Design the lower end piece of a gripper's stem. It stands on a flat plate and carries a tube, which a long M12 screw pulls down onto it with 35 kN.

Heights count from the plate's top, positions from the stem's axis.
- Plate: a 32.2 mm bore, 5 mm deep; six M6 threads on a 72 mm circle, the first on +X; a 5 mm dowel standing 4 mm proud at Y +33.
- Tube: its end face, 39.6 mm across, sits at height 8. Its bore is 25 mm for the first 15 mm. It has a 3.1 mm clocking hole, 5 mm deep, at Y +15.2.
- The M12 screw comes from above and ends 1.5 mm below the plate's top.
- The M6 screws have 12 mm washers. Clamp washers nearby limit the diameter to 94 mm.
- Bending at the joint reaches 100 N m.

Yearly need: 120.

The screw's 35 kN has to end in this part, so it needs thread length more than anything else. The M12 thread runs through an 8 mm disc, a 4 mm pilot below and a 14 mm spigot above, 26 mm in all. The screw fills 23.5 mm of that, about two diameters. Where the spigot meets the disc, 374 mm² remain round the thread, which gives at most 94 MPa, well within 6061-T6.

The same spigot, 24.9 mm across, centres the tube, and the 32 mm pilot centres the flange in the plate. A pressed 3 mm dowel clocks the tube, and a 5.1 mm hole takes the plate's dowel.

The disc is 86 mm across, just enough to carry the 12 mm washers on their 72 mm circle. At 100 N m the outermost M6 screw takes 4 x 100,000/(6 x 72) = 930 N.

All diameters are turned from a slug in two chuckings; the holes follow on the mill.

The part in build123d (millimetres):

```python
"""Foot flange. A pilot centres it in the plate, and the M12 screw goes in two diameters, through spigot and disc into the pilot; z = 0 is the plate's top."""

import math
from build123d import *

M6 = (6, 1, 5, 6.6)
M12 = (12, 1.75, 10.2, 13.5)
DRILL_POINT = 140
LEAD_IN = 0.4
PIN_PRESS = 0.02
PIN_D = 3
PIN_DEEP = 6
PIN_PLAY = 0.1
EDGE_BREAK = 0.5
FOOT_D = 86
FOOT_T = 8
FOOT_PCD = 72
FOOT_SCREWS = 6
PILOT_D = 32
PILOT_L = 4
MOUTH_D = 25
SPIGOT_PLAY = 0.1
FOOT_SPIGOT_L = 14
STEM_PIN_Y = 15.2
FOOT_PIN_D = 5
FOOT_PIN_Y = 33
FOOT_PIN_DEEP = 4
SPIGOT_D = MOUTH_D - SPIGOT_PLAY
UP, DOWN = (Align.CENTER, Align.CENTER, Align.MIN), (Align.CENTER, Align.CENTER, Align.MAX)


def point_length(d):
    return d / 2 / math.tan(math.radians(DRILL_POINT / 2))


def turned(points):
    """A solid of revolution about z through (diameter, z) points."""
    with BuildPart(mode=Mode.PRIVATE) as solid:
        with BuildSketch(Plane.XZ):
            Polygon(*[(d / 2, z) for d, z in points], align=None)
        revolve(axis=Axis.Z)
    return solid.part


def drilled(d, depth, thread=0, thread_depth=0, lead_in=0):
    """A hole down from z = 0 with its drill point, and a plain thread or a lead-in at its mouth."""
    if thread:
        mouth = [(thread, 0), (thread, -thread_depth), (d, -thread_depth)]
    else:
        mouth = [(d + 2 * lead_in, 0), (d, -lead_in)] if lead_in else [(d, 0)]
    return turned([(0, 0), *mouth, (d, -depth), (0, -depth - point_length(d))])


def cut(tool, *places, facing=(0, 0, 1)):
    """Cuts a hole at each place, into a face that looks along facing."""
    with Locations(*[Plane(origin=p, z_dir=facing) for p in places]):
        add(tool, mode=Mode.SUBTRACT)


with BuildPart() as foot:
    Cylinder(FOOT_D / 2, FOOT_T, align=UP)
    chamfer(foot.edges().filter_by(GeomType.CIRCLE), EDGE_BREAK)
    Cylinder(PILOT_D / 2, PILOT_L, align=DOWN)
    Cylinder(SPIGOT_D / 2, FOOT_T + FOOT_SPIGOT_L, align=UP)
    ends = foot.faces().sort_by(Axis.Z)
    chamfer([*ends[0].edges(), *ends[-1].edges()], EDGE_BREAK)
    Hole(M12[0] / 2)
    with PolarLocations(FOOT_PCD / 2, FOOT_SCREWS):
        Hole(M6[3] / 2)
    cut(drilled(FOOT_PIN_D + PIN_PLAY, FOOT_PIN_DEEP + 1, lead_in=LEAD_IN), (0, FOOT_PIN_Y, 0), facing=(0, 0, -1))
    cut(drilled(PIN_D - PIN_PRESS, PIN_DEEP + 1, lead_in=LEAD_IN), (0, STEM_PIN_Y, FOOT_T))

result = foot.part
```
